- Purpose: the fixed abutment for a screw that pushes a wheel bearing along its slots and tightens a drive chain.
- Datum: wall surface, z = 0. The walls are weldable aluminium, 2.5 or 6 mm thick.
- The bearing housing's end is 11 mm high and stands 6 mm from this part as first set. It moves 3 mm nearer and 13 mm further away.
- The screw is an M6 x 40 hexagon screw with a 3 mm jam nut behind; it must press on the housing's end.
- Push along the screw: up to 2.9 kN when a wheel stalls on a kerb.
- A turning wheel rim passes 29 mm above the wall.
- Outdoors, with road spray.
- 480 pieces a year.

A 16 mm cube sawn from square 6061-T6 bar is enough. The M6 hole runs through its middle, 8 mm above the wall, so the screw's tip covers heights from 5 to 11 mm and lands fully on the 11 mm housing end.

The length is set by the screw. At full travel the gap is 19 mm; with 16 mm of lug and 3 mm of nut that uses 38 of the 40 mm. The 16 mm of thread is well over twice the screw's diameter, which suits aluminium.

The cube leaves 13 mm to the wheel rim. Being square, it can be welded either way up. It is drilled in a jig and tapped only after welding, so that heat can't distort the thread, then coated with the wall.

The model, in FreeCAD:

```python
"""Jack lug. Carries the screw that pushes a bearing along its slots; z = 0 is the wall."""

import FreeCAD as App
import Part
from FreeCAD import Vector

JACK_LUG = 16


def holes(shape, face, points, d, depth):
    """Round holes into `face`."""
    for x, y in points:
        hole = Part.makeCylinder(d / 2, depth, Vector(x, y, -depth))
        shape = shape.cut(hole.transformed(face.toMatrix()))
    return shape


JACK_WAY = App.Placement(
    Vector(0, 0, JACK_LUG / 2),
    App.Rotation(Vector(0, 1, 0), Vector(0, 0, 1), Vector(1, 0, 0), "ZXY"),
)

lug = Part.makeBox(JACK_LUG, JACK_LUG, JACK_LUG, Vector(-JACK_LUG / 2, -JACK_LUG / 2, 0))
jack_face = JACK_WAY * App.Placement(Vector(0, 0, JACK_LUG / 2), App.Rotation())
lug = holes(lug, jack_face, [(0, 0)], 6, JACK_LUG)

result = lug
Part.show(result)
```
